A flat cable, 43.2 wide and 1 thick, follows an autosampler's carriage. It stands on edge and rolls in a level loop between a fixed wall and this part, which rides on the carriage plate. Datum, in mm: x right from the centre of the cable's clamp, y forward from the plate's front, z up from the cable's middle.

- The clamp, 10 along x and 60 high, holds the cable with M3 screws at x 0, z ±26.
- The cable runs right from there. It must not sag, and at the far end it must leave without a crease.
- The fixed wall's face is 43.5 forward. Its shelf, 1.5 thick with its top at z −23, comes to 11 from the plate.
- The plate ends along a 45 degree line from x 6, z −20 to x 58, z 32.
- 350 travel, 250 mm/s, all day.
- 400 a year.

The cable needs a flat wall, something under its lower edge and a soft way out. One piece of 1.5 mm 5052 gives all three with two bends, and adds little to the moving mass.

Under the clamp the wall is 64 mm high, which takes the clamp and its screws. A lip along the bottom, 9 mm deep, carries the cable's edge: its top lies at z −23, 1.4 mm below the cable, and its tip passes the fixed shelf with 2 mm to spare. The lip starts beyond the clamp.

At the right end the wall turns back by 30 degrees over its last 9 mm, so the cable rolls off a bend and not over the sheet's end. But the turned part's lower edge lies at z −20.5, and the cable's lowest 1.1 mm hangs past it. Left sharp, that edge would wear into the cable, so it is rounded to 0.5 mm on the cable's side, from the lip's end to the tip.

Two more M3 screws, at x 15 and 40, z 26, hold it where the plate still lies behind.

The part in build123d (millimetres):

```python
"""Cable backing. The loop's second wall, on the carriage plate. The flat cable lies about z = 0, over its lip, and leaves it by a flared end. Here x = 0 lies 58 right of the clamp's centre, and y runs backward from the plate's front."""

import math
from build123d import *

THIN = 1.5
FLAT_Z = 86
FLAT_CLAMP_PITCH = 52
PLATE_CLAMP_X = -58
CABLE_WALL_H = 64
CABLE_POST_H = 60
CABLE_SHELF_Z = THIN + CABLE_POST_H
BACKING_X, BACKING_LIP_X, BACKING_SCREWS_X = (-66, 26), -48, (-43, -18)  # along x: the wall's ends, the lip's start, the two further screws
BACKING_LIP, BACKING_FLARE, FLARE_ANGLE = 9, 9, 30
FLARE_ROUND = 0.5  # on the flare's lower edge, toward the cable
CLEAR = {2.5: 2.9, 3: 3.4, 4: 4.5, 5: 5.5}
UP = (0, 0, 1)
RIGHT = (1, 0, 0)
FRONT = (0, -1, 0)
LOW = (Align.CENTER, Align.CENTER, Align.MIN)


def about(size, middle=0):
    return middle - size / 2, middle + size / 2


def outline(points, plane=Plane.XY, radius=0):
    """A closed sketch; a third number in a point is that corner's own radius."""
    with BuildSketch() as sketch:
        Polygon(*[p[:2] for p in points], align=None)
        for p in points:
            if r := (p[2] if len(p) > 2 else radius):
                fillet(sketch.vertices().sort_by_distance((*p[:2], 0))[0], r)
    return plane * sketch.sketch


def rounded(x, y, radius, plane=Plane.XY):
    return outline([(x[0], y[0]), (x[1], y[0]), (x[1], y[1]), (x[0], y[1])], plane, radius)


def prism(sketch, way, length, mode=Mode.ADD):
    extrude(sketch, length, dir=way, mode=mode)


def pierce(points, way, d, thickness):
    """Round cut-outs in sheet."""
    with Locations(*[Plane(p, z_dir=way) for p in points]):
        Cylinder(d / 2, thickness, align=LOW, mode=Mode.SUBTRACT)


def folded(points, t, plane):
    """The section of a folded sheet: the points run along its outside, with the metal on their left."""
    ways = [(Vector(b) - Vector(a)).normalized() for a, b in zip(points, points[1:])]
    normals = [Vector(-w.Y, w.X) for w in ways]
    shifts = [normals[0], *[(a + b) / (1 + a.dot(b)) for a, b in zip(normals, normals[1:])], normals[-1]]
    inner = [tuple(Vector(p) + s * t)[:2] for p, s in zip(points, shifts)]
    radii = [0, *[t] * (len(points) - 2), 0]
    return outline([(*p, 2 * r) for p, r in zip(points, radii)] + [(*p, r) for p, r in zip(inner, radii)][::-1], plane)


def at_x(x):
    """Sketch plane with y and z."""
    return Plane.YZ.offset(x)


def at_y(y):
    """Sketch plane with x and z."""
    return Plane.XZ.offset(-y)


def at_z(z):
    return Plane.XY.offset(z)


BACKING_CLAMP_SCREWS = [(PLATE_CLAMP_X, z) for z in about(FLAT_CLAMP_PITCH)]
BACKING_SCREWS = [(x, FLAT_CLAMP_PITCH / 2) for x in BACKING_SCREWS_X]

(left, right), (low, high), shelf, t = BACKING_X, about(CABLE_WALL_H), CABLE_SHELF_Z - FLAT_Z, THIN
flare, above = math.radians(FLARE_ANGLE), shelf + 2 * t + 1
with BuildPart() as part:
    prism(folded([(right - 3 * t, -t), (right, -t), (right + BACKING_FLARE * math.cos(flare), BACKING_FLARE * math.sin(flare) - t)], t, at_z(above)), UP, high - above)
    fillet(part.edges().group_by(Axis.Z)[0].sort_by(Axis.Y)[0], FLARE_ROUND)  # the cable hangs past this edge; the rounding follows it round the bend
    prism(folded([(-BACKING_LIP, shelf), (0, shelf), (0, high)], t, at_x(BACKING_LIP_X)), RIGHT, right - 2 * t - BACKING_LIP_X)
    prism(rounded((BACKING_LIP_X - 2 * t, BACKING_LIP_X + t), (above, high), 0, at_y(0)), FRONT, t)  # joins the wall over the lip to the clamp's end
    prism(rounded((left, BACKING_LIP_X - t), (low, high), 1, at_y(0)), FRONT, t)
    pierce([(x, 0, z) for x, z in BACKING_CLAMP_SCREWS + BACKING_SCREWS], FRONT, CLEAR[3], t)

result = part.part
```
